The motor of a chaff cutter sits on two rails slung between the front and rear leg pairs. Design the cross piece that joins the front legs and holds the rails' front ends.

Datum: mid-width, on the legs' rear face, at the rails' height.
- Legs: 3 mm folded mild steel, weldable. Their front flanges lean 12°, tops rearward, and are 46 mm wide. The gap between their side flanges is 283 mm here, growing downward.
- Rails: they bolt on from below with M8, 125 mm apart and 25 mm behind the datum. They fall 9.5° to the rear.
- The pulleys are lined up by shifting both rails sideways, at least 5 mm each way.

Motor weight and belt pull together put up to 500 N on this piece. Shed damp, vibration. 2,000 a year.

One flange has to lie on the leaning legs and the other on the sloping rails, so the piece is an angle folded to suit both: 12° less 9.5° puts it 2.5° off square. Standard rolled angle would leave a wedge gap at one face.

I use 3.04 mm mild steel S235, laser-cut and folded. The flange on the legs is 38 mm deep and the one over the rails 42 mm, enough for bolts 25 mm back.

At 272 mm long it fits between the legs' side flanges with about 5 mm spare at each end, clear of their bend radius. It still overlaps each front flange by some 37 mm, for the weld.

The rail bolts pass through two slots 50 mm long and 9 mm wide. Both rails can shift together 8.5 mm either way, which covers the alignment asked for.

The model, in CadQuery:

```python
"""Front member, drawn with the flange over the rails level; in place it is tipped 9.5 degrees about the datum, rear edge down."""

from math import cos, radians, sin
import cadquery as cq


def polar(length, angle, start=(0, 0)):
    return start[0] + length * cos(radians(angle)), start[1] + length * sin(radians(angle))


PLATE = 3.04
M8_HOLE = 9
FRONT_RAKE = 12
CROSS_HALF = 136
CROSS_W = 42
CROSS_BOLT = 25
BED_SLOPE = 9.5  # the rails fall to the rear, so that the belt tightens as the motor slides back
FEET = (125, 140)

rake = FRONT_RAKE - BED_SLOPE

# The section of folded sheet: inside radius PLATE at the bend
lip = polar(38, -90 - rake)
inner = (PLATE * cos(radians(rake)) / (1 + sin(radians(rake))), -PLATE)

body = (
    cq.Workplane("YZ")
    .polyline([(CROSS_W, 0), (0, 0), lip, polar(PLATE, -rake, lip), inner, (CROSS_W, -PLATE)])
    .close()
    .extrude(CROSS_HALF, both=True)
    .edges("|X").edges(cq.selectors.NearestToPointSelector((0, 0, 0)))
    .fillet(2 * PLATE)
    .edges("|X").edges(cq.selectors.NearestToPointSelector((0, *inner)))
    .fillet(PLATE)
)

slot_x = (FEET[0] - 24) / 2
slots = (
    cq.Workplane("XY")
    .pushPoints([(-slot_x, CROSS_BOLT), (slot_x, CROSS_BOLT)])
    .slot2D(50, M8_HOLE)
    .extrude(-PLATE)
)

result = body.cut(slots)
```
